Two lead-acid batteries of 6.4 kg each stand side by side on the chassis of a delivery robot, and this part has to keep them from shifting or rattling. Together they measure 154 mm across (x) by 181 mm (y) and 167 mm high; the cases vary by up to 1.5 mm. From the centre of their footprint, the terminals sit in recesses that start at x = ±43.5 and y = ±61 and run to the corners, and must stay open for wiring. On either side a steel brace ends in a level tab 171 mm above the chassis, with an M5 nut at x = ±97; the braces are set against the cases, so the nuts move with them. A deck passes 202 mm above the chassis. Stops reach 1.9 m/s². We build 200 robots a year.

In a hard stop the batteries push with 12.8 kg x 1.9 m/s² = 24 N, which is little. Case tolerance is the real problem. I leave 4 mm between cover and cases, above and at both ends, for 6 mm foam tape squeezed by a third. It takes up the variation and stops rattle.

The cover is a cross cut from 2.66 mm steel sheet. One arm, 212 x 70 mm, reaches across to the braces. The other, 72 mm wide, runs lengthwise and ends in two lips bent down 26 mm, which hold the batteries fore and aft. The cross leaves all four corners open: its edge stays 7.5 mm from the terminal recesses, so the steel keeps away from the poles.

The screw holes are slots with 3 mm of travel, because the braces move with the cases. Powder coating follows bending. The top lies under 174 mm, which leaves room to lift the lips clear beneath the deck.

The part in CadQuery (millimetres):

```python
"""Battery cover. Presses foam tape on both batteries, from above and with its lips.
z = 0 is its underside, which lies on the braces' tabs, 171 mm above the chassis."""

import cadquery as cq

BATTERY = (77, 181, 167)
BATTERY_PLAY = 1.5
FOAM_FITTED = 4
BRACE_X = BATTERY[0] + 0.1
BRACE_W = 70
BRACE_FOOT = 29
BRACE_SCREW_X = 20
COVER_T, COVER_W, COVER_LIP = 2.66, 72, 26

t, inside = COVER_T, BATTERY[1] + 2 * FOAM_FITTED

# sheet bent down into a lip at each end, with inside radius t
hollow = (
    cq.Workplane("XY", origin=(0, 0, -COVER_LIP))
    .box(COVER_W, inside, COVER_LIP, centered=(True, True, False))
    .edges("|X and >Z")
    .fillet(t)
)
folded = (
    cq.Workplane("XY", origin=(0, 0, -COVER_LIP))
    .box(COVER_W, inside + 2 * t, COVER_LIP + t, centered=(True, True, False))
    .edges("|X and >Z")
    .fillet(2 * t)
    .cut(hollow)
)

# wings with slots for the brace screws
wings = (
    cq.Workplane("XY")
    .box(2 * (BRACE_X + BRACE_FOOT), BRACE_W, t, centered=(True, True, False))
    .edges("|Z")
    .fillet(6)
    .faces(">Z")
    .workplane(origin=(0, 0, 0))
    .pushPoints([(-BRACE_X - BRACE_SCREW_X, 0), (BRACE_X + BRACE_SCREW_X, 0)])
    .slot2D(2 * BATTERY_PLAY + 5.5, 5.5)
    .cutThruAll()
)

result = folded.union(wings)
```
